This rib ends a drone's detachable left wing and holds its half of the joint. Datum, in mm: x outboard of the joint face; y aft, z up.

- The foam wing starts at x 20: section 4% cambered, 33 thick and 3 at the trailing edge, from (y 3, z 170) to (251, 159).
- Glued tubes along x: ⌀14 at (68, 172), ⌀12 at (155, 170), placed within 0.05; wings are interchangeable.
- A stud enters along x at (92, 177): ⌀9.3 to x 2.5, then ⌀6.5, tip at x 19.
- It is caught by a vertical button at x 8.5: ⌀10 with a flat 4 outboard of its axis, stopped 11.5 above the stud, ⌀7.5 above that. Its spring plate lies at z 158.5, with two 2.2 screws 20 apart along y.
- Nine-way plug at (124, 171): flange 31 × 12.6 at x 3.3, body 19.2 × 10.2.
- Air coupling ⌀6 × 9 at (112, 183).
- Lift 110 N, pull 20 N. 200 a year, outdoors.

So many seats in a 20 mm slice of wing suit PA12 printed from powder, which needs no cores or draft.

The rib is a shell: a 1.5 mm web at the joint, a 1.2 mm skin and an open outboard side. Solid nylon stays round the seats, in a 2 mm stiffener at y 190 and behind y 236. The tubes sit in bosses with 1.6 mm walls. Printing alone would not place them within 0.05, so their holes are reamed in a jig to 14.05 and 12.05, which leaves a thin film of glue. Two ground mandrels hold the tubes in place while it sets. The program draws the holes as printed, at 13 and 11. The print can be 0.3 mm off, and holes printed at the reamed size would leave the reamer nothing to cut on one side. These leave it 0.5 mm all round, and still 0.2 mm on the worse side of a print that is 0.3 mm off. The jig's bushes guide the reamer, which would otherwise follow the printed hole.

The button runs in a ⌀10.4 bore with a flat, so its eye stays in line with the stud. A shoulder at z 188.5 stops it from leaving at the top. Below, a pad of 14 × 28 mm carries the spring plate, with pilot holes for its screws. For glue, the plug has 0.2 mm of play all round and the air coupling 0.1 mm.

The part in FreeCAD (millimetres):

```python
"""Left root rib. Here x runs from the aircraft's middle, so the joint face lies at x = 297; y and z are the brief's."""

import math
import FreeCAD as App
import Part
from FreeCAD import Vector

PLAY = 0.2  # all round the button and the plug; on the diameter of the air coupling
CAMBER = 0.04  # share of the chord
EDGE = 3  # thickness of trailing edges
ROOT_X = 100
SEAM_X = 297
BAND_OUT = 317
WING_ROWS = [(ROOT_X, -3, 170, 262, 159, 34), (BAND_OUT, 3, 170, 251, 159, 32), (950, 31, 165, 198, 158, 21.5)]
SPARS = {"main": (68, 172, 12), "rear": (155, 170, 10)}
SLEEVE_WALL = 1
SEAT_PLAY = 0.05
REAM_STOCK = 1.05  # on the diameter of the tubes' holes: they are drawn as printed, and reamed in the jig
SEAT_WALL = 1.6
COUPLING_Y = 112
COUPLING_Z = 183
COUPLING_SOCKET = 6
COUPLING_LONG = 9
RIB_SKIN, RIB_WEB, RIB_HOLLOW_TO = 1.2, 1.5, 236
BOLT_YS = (46, 190)
BUTTON_IN, BUTTON_Y, STUD_Z = 8.5, 92, 177  # the first is from the joint face
BUTTON_X = SEAM_X + BUTTON_IN
BUTTON_D = 7.5
BARREL_D = 10
BARREL_FLAT = 4
BUTTON_TOP = 20
BARREL_TOP = 11.5
STUD_HEX = 8
STUD_HEAD = 6.5
KEEPER_DROP = 18.5
KEEPER_PITCH = 20
KEEPER_SCREW = 9.5
KEEPER_Z = STUD_Z - KEEPER_DROP
PLUG_Y = 124
PLUG_Z = 171
PLUG_GAP = 6.6
PLUG_CUPS = 10.6


def blend(rows, at):
    """The row at that place, on straight lines between the given rows."""
    low, high = next(((a, b) for a, b in zip(rows, rows[1:]) if at <= b[0]), rows[-2:])
    share = (at - low[0]) / (high[0] - low[0])
    return tuple(a + (b - a) * share for a, b in zip(low, high))


def aerofoil(x, front, front_z, back, back_z, depth, camber=CAMBER, grown=0.0, edge=EDGE):
    """A NACA four-digit section with a blunt trailing edge, across the wing at x; grown moves it outward."""
    chord = back - front

    def point(turn):
        u = (1 - math.cos(turn)) / 2
        half = 5 * depth * (0.2969 * math.sqrt(u) - 0.126 * u - 0.3516 * u ** 2 + 0.2843 * u ** 3 - 0.1036 * u ** 4) + edge / 2 * u
        arch = camber * chord * (1 - ((u - 0.4) / (0.4 if u < 0.4 else 0.6)) ** 2)
        return Vector(x, front + chord * u, front_z + (back_z - front_z) * u + arch + math.copysign(half, turn))

    turns = [math.pi * (1 - k / 12) for k in range(25)]
    turns = [t * (1 - 0.3 * (t / math.pi) ** 2 * (1 - abs(t) / math.pi) ** 0.5) for t in turns]
    along = [(point(max(t - 0.01, -math.pi)) - point(min(t + 0.01, math.pi))).normalize() for t in turns]
    points = [point(t) + Vector(0, a.z, -a.y) * grown for t, a in zip(turns, along)]
    skin = Part.BSplineCurve()
    skin.interpolate(Points=points, Parameters=[float(k) for k in range(25)])
    return Part.Wire([skin.toShape(), Part.makeLine(points[-1], points[0])])


def wing_between(inner, outer, grown=0.0):
    """The straight part of the left wing between two stations."""
    return Part.makeLoft([aerofoil(*blend(WING_ROWS, x), grown=grown) for x in (inner, outer)], True, True)


def block(x0, x1, y0, y1, z0, z1):
    return Part.makeBox(x1 - x0, y1 - y0, z1 - z0, Vector(x0, y0, z0))


def room_for(size, at, play=PLAY):
    """The pocket for a box of that size about that middle."""
    return block(*(middle + way * (side / 2 + play) for side, middle in zip(size, at) for way in (-1, 1)))


def rod(diameter, start, end):
    way = Vector(*end) - Vector(*start)
    return Part.makeCylinder(diameter / 2, way.Length, Vector(*start), way)


def rib_hollow(x0, x1):
    return wing_between(x0, x1, -RIB_SKIN).common(block(x0 - 1, x1 + 1, -20, RIB_HOLLOW_TO, 140, 210))


def plug_seat(x, play=PLAY):
    """Recess and cut-out for a D-sub DE-9, about the face of its flange."""
    return [room_for((PLUG_GAP + 1 - 2 * play, 31, 12.6), (x - (PLUG_GAP - 1) / 2, PLUG_Y, PLUG_Z), play),
            room_for((PLUG_CUPS, 19.2, 10.2), (x + PLUG_CUPS / 2, PLUG_Y, PLUG_Z), play)]


def sleeve_seats():
    """The rib's two holes for the tubes, as printed for reaming, from its face at the seam."""
    return [rod(d + 2 * SLEEVE_WALL + SEAT_PLAY - REAM_STOCK, (SEAM_X - 1, y, z), (BAND_OUT + 2, y, z)) for y, z, d in SPARS.values()]


def latch_room():
    """About the crossing of button and stud, x the way that the stud comes in. A bore with a flat keeps the button from turning."""
    barrel = rod(BARREL_D + 2 * PLAY, (0, 0, -KEEPER_DROP), (0, 0, BARREL_TOP))
    flat = BARREL_FLAT + PLAY
    barrel = barrel.cut(block(flat, flat + 4, -BARREL_D / 2, BARREL_D / 2, -KEEPER_DROP - 1, BARREL_TOP + 1))
    bores = [
        rod(BUTTON_D + 2 * PLAY, (0, 0, 0), (0, 0, BUTTON_TOP + 3)),
        rod(STUD_HEAD + 1.2, (0, 0, 0), (BAND_OUT - BUTTON_X, 0, 0)),
        rod(STUD_HEX + 1.8, (-BUTTON_IN - 1, 0, 0), (-2, 0, 0)),
    ]
    bores += [rod(1.7, (0, y, -KEEPER_DROP - 1), (0, y, KEEPER_SCREW - KEEPER_DROP)) for y in (KEEPER_PITCH / 2, -KEEPER_PITCH / 2)]
    for bore in bores:
        barrel = barrel.fuse(bore)
    return barrel.removeSplitter()


def make_left_root_rib():
    """It closes the outer wing at the joint, and guides the latch button."""
    rib = wing_between(SEAM_X, BAND_OUT)

    # the keeper plate's pad
    wide = KEEPER_PITCH + 8
    pad = block(BUTTON_X - 7, BUTTON_X + 7, BUTTON_Y - wide / 2, BUTTON_Y + wide / 2, KEEPER_Z, KEEPER_Z + 4)
    pad = pad.makeFillet(4, [e for e in pad.Edges if e.BoundBox.ZLength > 3])
    rib = rib.fuse(pad).removeSplitter()

    # the inside
    hollow = rib_hollow(SEAM_X + RIB_WEB, BAND_OUT + 1)
    kept = [rod(d + 2 * (SLEEVE_WALL + SEAT_WALL), (SEAM_X, y, z), (BAND_OUT + 2, y, z)) for y, z, d in SPARS.values()]
    kept += [
        block(SEAM_X, BUTTON_X + 7, BUTTON_Y - 7, BUTTON_Y + 7, 150, 200),
        block(SEAM_X, BUTTON_X + 3, BUTTON_Y - KEEPER_PITCH / 2 - 3, BUTTON_Y + KEEPER_PITCH / 2 + 3, 150, KEEPER_Z + KEEPER_SCREW + 1.5),
        block(SEAM_X, SEAM_X + PLUG_GAP, PLUG_Y - 17.5, PLUG_Y + 17.5, PLUG_Z - 8, PLUG_Z + 8),
        rod(COUPLING_SOCKET + 3, (SEAM_X, COUPLING_Y, COUPLING_Z), (SEAM_X + COUPLING_LONG - 1, COUPLING_Y, COUPLING_Z)),
        block(SEAM_X, BAND_OUT + 2, BOLT_YS[1] - 1, BOLT_YS[1] + 1, 150, 200),
    ]
    for piece in kept:
        hollow = hollow.cut(piece)
    rib = rib.cut(hollow)

    holes = sleeve_seats()
    holes.append(latch_room().translated(Vector(BUTTON_X, BUTTON_Y, STUD_Z)))
    holes += plug_seat(SEAM_X + PLUG_GAP / 2)
    holes.append(rod(COUPLING_SOCKET + PLAY, (SEAM_X - 1, COUPLING_Y, COUPLING_Z), (SEAM_X + COUPLING_LONG, COUPLING_Y, COUPLING_Z)))
    for hole in holes:
        rib = rib.cut(hole)
    return rib.removeSplitter()


result = make_left_root_rib()
Part.show(result)
```
